We need the cover that closes the top of a robotic pool cleaner's shell and holds down the grille of its water outlet. Measure from the outlet's vertical axis and up from the shell's two screw seats.

- **Seats:** 8.5 mm bosses with 3.2 mm holes, 53 mm each way along travel. They take ST3.9 x 13 screws with heads 7.4 mm across and 3.2 mm high.
- **Well in the shell:** an oval of 146 mm along travel and 222 mm across, at seat height, opening 2° a side. The shell round it stands 2 mm high at the ends and 5 mm at the sides. Its domed line would reach 14 mm in the middle.
- **Grille:** an 82 mm flange whose top is at 4.5 mm, and a 67 mm barrel that rises through the cover. Two forks on the flange, with 13.2 mm rounds centred on the screws, must find a hold on the cover, so that the grille cannot turn.
- **Cable:** leaves upward through a spring 17.6 mm across, 101 mm to one side. The cover must come off with the cable in place.

It lives in sun and chlorine. 30,000 a year.

The cover has to continue the shell's dome, press on the grille and come away past a fixed cable. I mould it in ASA, which stands sun, as a 2.5 mm skin on the dome's own curve. It leaves a 0.5 mm gap round the well.

A ring under the skin, 72.4 mm outside with a 67.6 mm hole, ends 4.5 mm above the seats. It traps the grille's flange and clears the barrel by 0.3 mm a side.

Two wells take the screw heads about 3 mm below the surface. Each has a 2.5 mm floor that bears on the shell's boss. Outside they are 12.8 mm across where the grille's forks clasp them, which leaves 0.2 mm a side.

The spring stands in a notch 21 mm wide that is open at the cover's edge. The cover therefore lifts and slides off sideways without unplugging anything. Wells, ring and notch all draw along the vertical, so a two-plate mould parted at the oval rim makes it.

CAD program (FreeCAD, mm):

```python
"""Top cover. x is travel, y is across with the cable at +y, z is up. The outlet's axis is x = y = 0; the shell's screw seats lie at z = 217."""

import math
import FreeCAD as App
import Part
from FreeCAD import Vector

THIN = 2.5
DRAFT = 1.0
FINE_DRAFT = 0.6
CLEAR = 4.4
HEAD_ROOM = 9.0
DOME = [(28, 28, 2.0, 231, 231), (52, 66, 2.0, 226, 228), (73, 109, 2.0, 219, 222), (91, 142, 2.0, 211, 216),
        (104, 165, 2.0, 205, 211), (108, 171, 2.0, 201, 209), (110, 179, 2.1, 190, 206), (114, 186, 2.3, 183, 202),
        (127, 199, 2.9, 166, 191), (148, 209, 3.7, 144, 168), (169, 213, 4.6, 122, 138), (186, 215, 5.0, 102, 102)]
OVAL_X = 73
OVAL_Y = 111
WELL_Z = 208
COVER_SCREW_X, COVER_SEAT_Z = 53, 217
GRILLE_D = 67
GRILLE_Z = 219
CABLE_Y = 101
SPRING_D = 16
CENTRE = [(0, 0)]


def tan(degrees):
    return math.tan(math.radians(degrees))


def polar(r, degrees):
    return r * math.cos(math.radians(degrees)), r * math.sin(math.radians(degrees))


def circle_of(r, count, start=0):
    return [polar(r, start + 360 * k / count) for k in range(count)]


def post(d, z0, z1, spots=CENTRE, draft=FINE_DRAFT):
    """Round bosses or cored holes: d across at z0, narrowing by the draft toward z1."""
    height, way = abs(z1 - z0), Vector(0, 0, math.copysign(1, z1 - z0))
    bases = [Vector(x, y, z0) for x, y in spots]
    tip = d / 2 - height * tan(draft)
    return [Part.makeCone(d / 2, tip, height, base, way) if draft else Part.makeCylinder(d / 2, height, base, way) for base in bases]


def oblong(x, y, r, spot, z):
    """The outline of a rectangle with round corners, centred on the spot at height z."""
    arcs = []
    for sx, sy, start in [(1, 1, 0), (-1, 1, 90), (-1, -1, 180), (1, -1, 270)]:
        centre = Vector(spot[0] + sx * (x / 2 - r), spot[1] + sy * (y / 2 - r), z)
        arcs.append([centre + Vector(*polar(r, start + turn)) for turn in (0, 45, 90)])
    edges = []
    for arc, following in zip(arcs, arcs[1:] + arcs[:1]):
        edges.append(Part.Arc(*arc).toShape())
        edges.append(Part.LineSegment(arc[2], following[0]).toShape())
    return Part.Wire(edges)


def pad(x, y, r, spot, z0, z1, draft=DRAFT):
    """A rounded block from z0 to z1; it narrows by the draft on the way."""
    shrink = abs(z1 - z0) * tan(draft)
    return Part.makeLoft([oblong(x, y, r, spot, z0),
                          oblong(x - 2 * shrink, y - 2 * shrink, r - shrink, spot, z1)], True, True)


def between(rows, steps):
    """Rows at finer steps, on curves that pass through the given ones and never overshoot them."""
    rates = [[v - u for u, v in zip(a, b)] for a, b in zip(rows, rows[1:])]
    slopes = [rates[0], *([2 * p * q / (p + q) if p * q > 0 else 0 for p, q in zip(a, b)] for a, b in zip(rates, rates[1:])), rates[-1]]
    fine = []
    for k in range(len(rates)):
        for t in (i / steps for i in range(steps)):
            fine.append([(1 + 2 * t) * (1 - t) ** 2 * a + t * (1 - t) ** 2 * p + t * t * (3 - 2 * t) * b + t * t * (t - 1) * q
                         for a, b, p, q in zip(rows[k], rows[k + 1], slopes[k], slopes[k + 1])])
    return fine + [list(rows[-1])]


def inset(points, depth):
    """A profile that runs from the crown outward and down, moved inward by depth."""
    ways = [(Vector(*b) - Vector(*a)).normalize() for a, b in zip(points, points[1:])]
    moved = []
    for point, before, after in zip(points, ways[:1] + ways, ways + ways[-1:]):
        way = (before + after).normalize()
        moved.append((point[0] + depth * way.y, point[1] - depth * way.x))
    return moved


def dome(depth=0):
    """The crown of the shell, or the room that lies depth under it."""
    ends, sides = inset([(r[0], r[3]) for r in DOME], depth), inset([(r[1], r[4]) for r in DOME], depth)
    rows = [[a, b, row[2], z_end, z_side] for (a, z_end), (b, z_side), row in zip(ends, sides, DOME)]
    rows[0][3:], rows[-1][3:] = [DOME[0][3] - depth] * 2, [ends[-1][1]] * 2
    rings = []
    for a, b, n, z_end, z_side in between(rows, 3):
        points = []
        for c, s in circle_of(1, 48, 75):
            full = (abs(c) ** n + abs(s) ** n) ** (-1 / n)
            points.append(Vector(a * full * c, b * full * s, z_side + (z_end - z_side) * c * c))
        curve = Part.BSplineCurve()
        curve.interpolate(Points=points, PeriodicFlag=True, Parameters=[float(k) for k in range(49)])
        rings.append(Part.Wire([curve.toShape()]))
    return Part.makeLoft(rings, True, False, False, 8)


def oval(z0, z1, grow=0):
    """A drafted plug with the top cover's outline, narrowest at z0."""
    rings = []
    for z in (z0, z1):
        g = grow + (z - COVER_SEAT_Z) * tan(2)
        ellipse = Part.Ellipse(Vector(0, OVAL_Y + g, z), Vector(-(OVAL_X + g), 0, z), Vector(0, 0, z))
        rings.append(Part.Wire([ellipse.toShape()]))
    return Part.makeLoft(rings, True, True)


COVER_SCREWS = [(COVER_SCREW_X, 0), (-COVER_SCREW_X, 0)]


def make_top_cover():
    room = dome(THIN)
    for tool in (post(GRILLE_D + 5.4, 232, GRILLE_Z + THIN)
                 + post(13, 232, COVER_SEAT_Z, COVER_SCREWS)):
        room = room.cut(tool)

    cover = dome().common(oval(WELL_Z, 240, -0.5))
    cover = cover.cut(room)
    for tool in (post(GRILLE_D + 0.6, GRILLE_Z + THIN, 233)
                 + post(HEAD_ROOM - 0.4, 232, COVER_SEAT_Z + THIN, COVER_SCREWS)
                 + post(CLEAR, COVER_SEAT_Z + THIN, COVER_SEAT_Z, COVER_SCREWS, 0)):
        cover = cover.cut(tool)
    return cover.cut(pad(SPRING_D + 5, 2 * SPRING_D + 5, SPRING_D / 2 + 2, (0, CABLE_Y + SPRING_D / 2), 235, 210))


result = make_top_cover()
Part.show(result)
```
